This cover closes the top of a small quadcopter's body over its main board, heat sink and blower, and carries a satellite board and an accessory mount. From a datum on the ground midway between the rotors (x forward, z up), the frame's rim is an arc through x -18, z 87.5; x 50, z 83.4; and x 122, z 87. The tail housing meets the cover along a line from x -18, z 87.5 up to x -7, z 107. The nose cap starts at x 122 and leaves a notch on to x 139.4. The frame has four 4.1 mm seats at z 87, at x 14, y ±22 and x 86.5, y ±22.5, reached by a screwdriver from below; all screws are 1.7 mm thread-forming ones. The board's top is at z 96.5, with holes at x 77.5 and 109.5, y ±13.5. Its USB-C socket ends at x 80.5, z 107, under a silicone cap with two 1.8 mm pegs, 6.6 mm ahead of and behind the socket's middle. The accessory needs M3 threads at x 75, y ±28.5. The blower needs an inlet ahead and outlets at the shoulders, each shoulder with a dust mesh stuck inside. The body is up to 78 mm wide there; 20,000 a year.

The cover carries little load, but has many features that must sit right relative to each other, so I mould it in one piece from PC-ABS with a 1.2 mm wall.

Everything hangs from its inside. Four bosses end at z 87 and enter the frame's seats, which locates the cover before the screws are driven from below; no screw shows on top. Four shorter bosses hold the satellite board. Two 7 mm bosses take hot-pressed M3 inserts.

The USB-C socket stands higher than the crown, so a pad rises round it to z 107.3, with sloping sides that release from the mould. Beside the socket's window are two small holes for a cap's pegs.

Thirteen short openings across the front let air in, where one long slot would weaken the edge. Two slanted vents in each shoulder let it out. A tongue fills the nose cap's notch.

The model, in CadQuery:

```python
"""Top cover."""

import math
import cadquery as cq

SIDES = (1, -1)
UP, DOWN = (0, 0, 1), (0, 0, -1)
WALL, SEAM, DRAFT, LEAST = 1.2, 0.1, 1, 0.6  # walls of the shells, their usual and least draft
TAP_PILOT = 1.35
BOSS = 4
BODY = [
    (-41, 98.5, 20, 96.5, 28, 89, 26.7, 79, 27, 39.5, 20.5, 33),
    (-18, 100, 21.5, 98, 29, 88.4, 26.7, 79, 27, 39.5, 20.5, 33),
    (10, 102, 22.5, 99.5, 29.5, 85, 26.7, 79, 27, 39.5, 20.5, 33),
    (44, 103.5, 23.5, 101, 31, 82.9, 26.7, 78, 27, 39.5, 20.5, 33),
    (56, 104, 24.5, 101.5, 33, 82.7, 27, 77.5, 27, 39.5, 20.5, 31),
    (73, 104.5, 35.5, 101, 38.5, 82.1, 27.5, 75.5, 27, 39.5, 20, 31),
    (84, 104.5, 36, 101.5, 39, 82.5, 28, 75.5, 27.3, 39.5, 19, 33),
    (104, 104, 36, 101.5, 39, 83.9, 31, 77, 30.5, 39.5, 20, 34),
    (122, 102, 35.5, 100.5, 39, 86.1, 35, 80.5, 30, 39.5, 20, 34),
    (128, 101, 35, 100, 38, 87, 34.5, 81, 29, 39.5, 19, 34),
    (134, 99.5, 30.5, 99, 32.5, 88, 30, 81.5, 25, 39.5, 16, 34),
    (141, 97.5, 21.5, 97.5, 24.5, 88.5, 21, 82.5, 18, 39.5, 11, 34),
    (145, 95, 15.5, 94.5, 18, 89, 16, 84, 13, 39.5, 8, 34),
    (146.5, 93, 8, 92.5, 11, 89, 9, 85, 8, 39.5, 5, 34),
]
BODY_BLENDS = (14, 2.5, 2, 2, 2.5, 3)
TOP_SEAM = [(-18, 87.5), (50, 83.4), (122, 87)]  # an arc
TAIL_SEAM = [(-7, 107), (-18, 87.5), (-34, 73)]
LATCH_NOTCH = [(-39, 67), (-58, 65)]
NOSE_SEAM = 122
TONGUE = [(NOSE_SEAM - 2, 34.5), (125, 34.5), (138.5, 18), (139.4, 5)]  # the top cover where it runs on over the nose
SIDE_VENTS = (-8.5, 1.5)
SCOOP, SCOOP_AT, SHOULDER_LEAN = (7, 3.2, 0.35), (5.5, 25.8, 92.5), 27  # the ramp into the front side vent: long, half width, deep
NOSE_SLOT = (120.5, 19, 13)  # x, half width, openings
PORT, MOUNT_HOLES = (80.5, 0, 107.3), (75, 28.5, 101)
CAP_PEGS = 6.6
PEG_D = 1.8
COVER_SCREWS = [(14, 22), (86.5, 22.5)]
COVER_FOOT = 87
BOARD_T = 1
SATELLITE_BOARD, SATELLITE_SCREWS = (74, 113, 17, 95.5), [(77.5, 13.5), (109.5, 13.5)]


def on(z=0):
    return cq.Plane((0, 0, z), (1, 0, 0), (0, 0, 1))


def side_view(y=0):
    """Sketches of (x, z) that grow toward -y."""
    return cq.Workplane("XZ", origin=(0, y, 0))


def end_view(x=0):
    """Sketches of (y, z) that grow toward +x."""
    return cq.Plane((x, 0, 0), (0, 1, 0), (1, 0, 0))


def pairs(points):
    return [(x, y * side) for x, y in points for side in SIDES]


def both(half):
    """A whole outline from its left half."""
    return [*half, *((x, -y) for x, y in half[::-1] if y)]


def twin(part):
    return [part, part.mirror("XZ")]


def twins(parts):
    return [one for part in parts for one in twin(part)]


def polar(r, angle):
    return r * math.cos(math.radians(angle)), r * math.sin(math.radians(angle))


def tan(angle):
    return math.tan(math.radians(angle))


def outline(points, plane, r=0):
    """A closed wire from its corners (u, v), rounded by r."""
    corners, ends, edges = [plane.toWorldCoords(p) for p in points], [], []
    for k, here in enumerate(corners):
        back, ahead = ((corners[i % len(corners)] - here).normalized() for i in (k - 1, k + 1))
        half = back.getAngle(ahead) / 2
        run = r / math.tan(half)
        ends.append((here + back * run, here + ahead * run))
        if r:
            middle = here + (back + ahead).normalized() * (r / math.sin(half) - r)
            edges.append(cq.Edge.makeThreePointArc(ends[-1][0], middle, ends[-1][1]))
    edges += [cq.Edge.makeLine(a[1], b[0]) for a, b in zip(ends, ends[1:] + ends[:1])]
    return cq.Wire.assembleEdges(edges)


def post(d, at, height, way=UP, draft=0):
    """A round boss, pin or hole that narrows by its draft."""
    at, way = cq.Vector(*at), cq.Vector(*way)
    if draft:
        return cq.Solid.makeCone(d / 2, d / 2 - height * tan(draft), height, at, way)
    return cq.Solid.makeCylinder(d / 2, height, at, way)


def pilot(at, depth, way=UP):
    """The cored hole for a thread-forming screw."""
    return post(TAP_PILOT + 0.05, at, depth, way, LEAST)


def tapered(points, plane, height, draft=LEAST, r=0):
    """An anticlockwise outline drawn out along its plane's normal between two sections, the far one smaller by the draft."""
    far = cq.Plane(plane.origin + plane.zDir * height, plane.xDir, plane.zDir)
    return cq.Solid.makeLoft([outline(points, plane, r), outline(inset(points, height * tan(draft)), far, r)], True)


def corners(u0, u1, v0, v1):
    return [(u0, v0), (u1, v0), (u1, v1), (u0, v1)]


def inset(points, d):
    """An anticlockwise outline, d smaller all round."""
    corners, out = [cq.Vector(*p) for p in points], []
    for k, here in enumerate(corners):
        a, b = (here - corners[k - 1]).normalized(), (corners[(k + 1) % len(corners)] - here).normalized()
        moved = here + cq.Vector(-a.y - b.y, a.x + b.x) * (d / (1 + a.dot(b)))
        out.append((moved.x, moved.y))
    return out


def blended(points, blends, plane):
    """A loft's section: straight sides whose corners blend over the given lengths."""
    corners, ends, edges = [plane.toWorldCoords(p) for p in points], [], []
    for k, (here, blend) in enumerate(zip(corners, blends)):
        sides = [corners[i % len(corners)] - here for i in (k - 1, k + 1)]
        ends.append([here + to * min(blend / to.Length, 0.62 if blend > 8 else 0.34) for to in sides])
    for k, here in enumerate(corners):
        edges.append(cq.Edge.makeBezier([ends[k][0], here, ends[k][1]]))
        edges.append(cq.Edge.makeLine(ends[k][1], ends[(k + 1) % len(corners)][0]))
    return cq.Wire.assembleEdges(edges)


def even(rows, count):
    """Rows at even steps, on curves that pass through the given ones and never overshoot them."""
    steps = [math.hypot(b[0] - a[0], max(abs(v - u) for u, v in zip(a[1:], b[1:]))) for a, b in zip(rows, rows[1:])]
    rates = [[(v - u) / h for u, v in zip(a, b)] for a, b, h in zip(rows, rows[1:], steps)]
    slopes = [rates[0], *([2 * p * q / (p + q) if p * q > 0 else 0 for p, q in zip(a, b)] for a, b in zip(rates, rates[1:])), rates[-1]]
    run, out = [0], []
    for h in steps:
        run.append(run[-1] + h)
    for s in (run[-1] * i / (count - 1) for i in range(count)):
        k = min(sum(start <= s for start in run), len(steps)) - 1
        t, h = (s - run[k]) / steps[k], steps[k]
        out.append([(1 + 2 * t) * (1 - t) ** 2 * a + t * (1 - t) ** 2 * h * p + t * t * (3 - 2 * t) * b + t * t * (t - 1) * h * q
                    for a, b, p, q in zip(rows[k], rows[k + 1], slopes[k], slopes[k + 1])])
    return out


def hull_section(row, blends, wall):
    x, crown, *rest = row
    half = list(zip(rest[::2], rest[1::2]))
    points = [(0, crown + 0.3 * (crown - half[0][1])), *((-y, z) for y, z in half), *half[::-1]]
    return blended(inset(points, wall), [*blends, *blends[:0:-1]], end_view(x))


def skin(wall=0):
    """The body's outside, or the room that lies wall inside it."""
    rows = [(r[0] - wall * min(max(r[0] - NOSE_SEAM, 0) / 20, 1) + wall * 0.5 * (50 < r[0] < 80) - wall * (r is BODY[0]), *r[1:]) for r in BODY]
    return cq.Solid.makeLoft([hull_section(row, BODY_BLENDS, wall) for row in even(rows, 40)])


def below_seam(lift=0):
    """All under the top cover's lower edge."""
    a, b, c = [(x, z + lift) for x, z in TOP_SEAM]
    return (
        side_view(70)
        .moveTo(*a)
        .threePointArc(b, c)
        .lineTo(190, c[1])
        .lineTo(190, 0)
        .lineTo(-90, 0)
        .lineTo(-90, a[1])
        .close()
        .extrude(140)
        .val()
    )


def behind_tail_seam(gap):
    points = [*((x + gap, z) for x, z in TAIL_SEAM), *((x + gap, z - gap) for x, z in LATCH_NOTCH), (-70, 65), (-70, 107)]
    return side_view(60).polyline(points).close().extrude(120).val()


def beyond_nose_seam(gap):
    tongue = cq.Workplane("XY", origin=(0, 0, 95.5)).polyline(both(TONGUE)).close().extrude(15)
    start = NOSE_SEAM - gap
    return (
        cq.Workplane("XY", origin=(start, 0, 70))
        .box(160 - start, 100, 40, centered=(False, True, False))
        .cut(tongue)
        .val()
    )


def port_block(length, width, r, z, height, taper=0):
    """A rounded block about the port's axis."""
    face = cq.Sketch().rect(length, width).vertices().fillet(r)
    return cq.Workplane("XY", origin=(PORT[0], PORT[1], z)).placeSketch(face).extrude(height, taper=taper).val()


def port_room():
    return port_block(18.6, 10.8, 2, 101.5, PORT[2] - WALL - 101.5, 12)


def mount_holes():
    x, y, z = MOUNT_HOLES
    return twins([post(4.03, (x, y, z), 4.6, DOWN, LEAST), post(5.4, (x, y, z), 4, draft=-2)])


def nose_slot(grow, z, height):
    x, half, _ = NOSE_SLOT
    return tapered(inset(both([(x + 3.3, 0), (x + 2, half), (x - 2.8, half + 0.6), (x - 2, 0)]), -grow), on(z), height, -2, 1.2 + grow)


def cover_vents():
    """The intake's openings, and the two vents on each shoulder."""
    x, half, count = NOSE_SLOT
    slots = [(k - (count - 1) / 2) * 2 * half / count for k in range(count)]
    return [*(tapered(corners(x - 1.6 - abs(v) / 25, x + 2.4 - abs(v) / 16, v - 0.8, v + 0.8), on(98.5), 2, -2) for v in slots),
            *twins(tapered([(u, 23.4), (u + 5.2, 23.4), (u + 3.2, 27.2), (u - 2, 27.2)], on(86), 16, -1, 0.8) for u in SIDE_VENTS),
            *twins(tapered([(u - 1.2, 25.6), (u + 3.9, 25.6), (u + 2.2, 29), (u - 3, 29)], on(88.1 - 0.13 * u), 8, -1) for u in SIDE_VENTS)]


def scoop():
    (long, half, deep), out = SCOOP, cq.Vector(0, *polar(1, SHOULDER_LEAN))
    floor = cq.Plane(cq.Vector(*SCOOP_AT) - out * deep, cq.Vector(long, 0, 0) + out * deep, out * long - cq.Vector(deep, 0, 0))
    return tapered([(-1.6, -half), (long - 0.8, -half), (long + 0.8, half), (0, half)], floor, 1, -66, 0.8)


cover = skin().fuse(port_block(23, 18, 5, 103, PORT[2] - 103, 28)).clean()
cover = cover.cut(below_seam(SEAM), behind_tail_seam(SEAM), beyond_nose_seam(SEAM)).clean()
cover = cover.cut(skin(WALL), port_room()).clean()

# Bosses for the screws, the accessory inserts and the satellite board; pads under the intake and behind the vents
bosses = [*(post(BOSS + 0.4, (u, v, COVER_FOOT + 20), 20, DOWN, LEAST) for u, v in pairs(COVER_SCREWS)),
          *(post(BOSS + 0.3, (u, v, 106), 106 - SATELLITE_BOARD[3] - BOARD_T, DOWN, LEAST) for u, v in pairs(SATELLITE_SCREWS)),
          *(post(7, (u, v, 105), 9.3, DOWN, DRAFT) for u, v in pairs([MOUNT_HOLES[:2]])), nose_slot(1.1, 99, 4),
          *twins(tapered(corners(u - 1, u + 6.2, 22, 23.7), on(93.6), 8, -LEAST) for u in SIDE_VENTS)]
bosses = cq.Compound.makeCompound(bosses).intersect(skin(WALL / 2))
cover = cover.fuse(*bosses.Solids()).clean()

holes = [*(pilot((u, v, COVER_FOOT), 5.5) for u, v in pairs(COVER_SCREWS)),
         *(pilot((u, v, SATELLITE_BOARD[3] + BOARD_T), 4.6) for u, v in pairs(SATELLITE_SCREWS)),
         *mount_holes(), nose_slot(0, 100.2, 4), *cover_vents(), port_block(9.4, 3.8, 1.5, 104, 5),
         *(post(PEG_D + 0.1, (PORT[0] + way * CAP_PEGS, 0, 104), 5) for way in SIDES)]
cover = cover.cut(*holes).clean()
cover = cover.cut(*twin(scoop())).clean()

result = cq.Workplane(obj=cover)
```
